- Holds a welding torch beside the collision mount of a robot, with the two axes parallel and 105 mm apart.
- Origin: the mount's axis, on its output face, which is 61 mm across. It has four M6 threads on a 44 mm circle at 45° to the line toward the torch. Two 5 mm locating holes lie on that line: 22 mm toward the torch and 16 mm away from it. Their distance may be off by up to 0.07 mm.
- Torch: 44 mm round body, 1.1 kg. A 50 mm shoulder bears against the bracket from the mount's side. A 5 mm wide key stands out 2.5 mm toward the mount's axis.
- The hose pulls with up to 30 N.
- Fitters change torches with one hand tool. The wire tip must come back to the same place.
- Hot spatter.
- 300 a year.

Repeatable position comes first, so bracket and mount meet on pins, not on screw clearance. A round 5 mm dowel sits 22 mm from the axis. A diamond pin on a 4 mm shank sits 16 mm out on the other side and gives way along the line between them, which takes up the 0.07 mm. The unequal distances let the bracket fit one way only.

The bracket is a plate milled from 15 mm 6061-T6 flat bar. It is light, quickly cut, and needs no tool of its own at this volume.

- Mount end: 66 mm round, with four M6 screws sunk 7 mm, which leaves 8 mm under their heads.
- Torch end: a 44 mm bore with 8 mm of wall. A 5 mm slit and one M6 screw across two ears clamp the torch, so one key is enough.
- A 5 mm keyway on the side toward the mount sets the torch's angle. The flat underside takes its shoulder and sets its depth.

CAD program (CadQuery, mm):

```python
"""Torch bracket."""

import math
import cadquery as cq

CLEAR = {3: 3.4, 4: 4.5, 5: 5.5, 6: 6.6, 8: 9, 10: 11, 12: 13.5}
DRILL_POINT = math.tan(math.radians(20))


def tangents(circles):
    """An outline is a taut band round circles (x, y, r), counterclockwise; r < 0 is a hollow. Gives each arc as (centre, r, first angle, last angle)."""
    normals = []
    for (x0, y0, r0), (x1, y1, r1) in zip(circles, [*circles[1:], circles[0]]):
        normals.append(math.atan2(y1 - y0, x1 - x0) - math.acos((r0 - r1) / math.hypot(x1 - x0, y1 - y0)))
    arcs = []
    for k, (x, y, r) in enumerate(circles):
        first = normals[k - 1]
        turn = (normals[k] - first) % math.tau if r > 0 else -((first - normals[k]) % math.tau)
        arcs.append(((x, y), r, first, first + turn))
    return arcs


def outline(circles):
    """The closed wire of the band."""
    arcs = [[(x + r * math.cos(t), y + r * math.sin(t)) for t in (a, (a + b) / 2, b)] for (x, y), r, a, b in tangents(circles)]
    band = cq.Workplane("XY").moveTo(*arcs[0][0]).threePointArc(*arcs[0][1:])
    for start, middle, end in arcs[1:]:
        band = band.lineTo(*start).threePointArc(middle, end)
    return band.close()


def reamed(x, d, depth, spare=1.5):
    """The cutter of a reamed blind hole in the underside; spare: how much deeper than a reamer its drill goes."""
    core, deep = d - 0.2, depth + spare
    return (
        cq.Workplane("XZ", origin=(x, 0, 0))
        .polyline([(0, 0), (d / 2, 0), (d / 2, depth), (core / 2, depth), (core / 2, deep), (0, deep + DRILL_POINT * core / 2)])
        .close()
        .revolve(360, (0, 0, 0), (0, 1, 0))
    )


TORCH_OFFSET, TORCH_D, TORCH_BRACKET_T = 105, 44, 15
TORCH_BRACKET_SIDE = [(0, 0, 33), (TORCH_OFFSET, 0, 30), (TORCH_OFFSET + 28, -23, -6), (TORCH_OFFSET + 36, -12, 5), (TORCH_OFFSET + 36, 12, 5), (TORCH_OFFSET + 28, 23, -6), (TORCH_OFFSET, 0, 30)]
TORCH_KEY = 5  # with the torch's shoulder it fixes the wire's tip

bracket = outline(TORCH_BRACKET_SIDE).extrude(TORCH_BRACKET_T)

# dowel and diamond pin
bracket = bracket.cut(reamed(22, 5, 6))
bracket = bracket.cut(reamed(-16, 4, 6))  # nearer to the axis than the dowel, so that the bracket fits one way only

# torch bore, with a 0.5 chamfer at the top
bracket = bracket.faces(">Z").workplane(origin=(TORCH_OFFSET, 0, 0)).cskHole(TORCH_D, TORCH_D + 1, 90)

# screw holes and counterbores
bracket = bracket.faces(">Z").workplane(origin=(0, 0, 0)).polarArray(22, 45, 360, 4).cboreHole(CLEAR[6], 11, 7)

# slit
bracket = bracket.faces(">Z").workplane(origin=(TORCH_OFFSET + 30.5, 0, 0)).slot2D(36, 5).cutThruAll()

# keyway
bracket = bracket.faces(">Z").workplane(origin=(TORCH_OFFSET - 20, 0, 0)).slot2D(10 + TORCH_KEY, TORCH_KEY).cutThruAll()

# spot face, clamp screw and clamp thread
clamp = cq.Workplane("XZ", origin=(TORCH_OFFSET + 32, 14, TORCH_BRACKET_T / 2))
bracket = bracket.cut(clamp.circle(11 / 2).extrude(-4.5))
bracket = bracket.cut(clamp.circle(CLEAR[6] / 2).extrude(13))
bracket = bracket.cut(clamp.workplane(offset=16).circle(6 / 2).extrude(16))

result = bracket
```
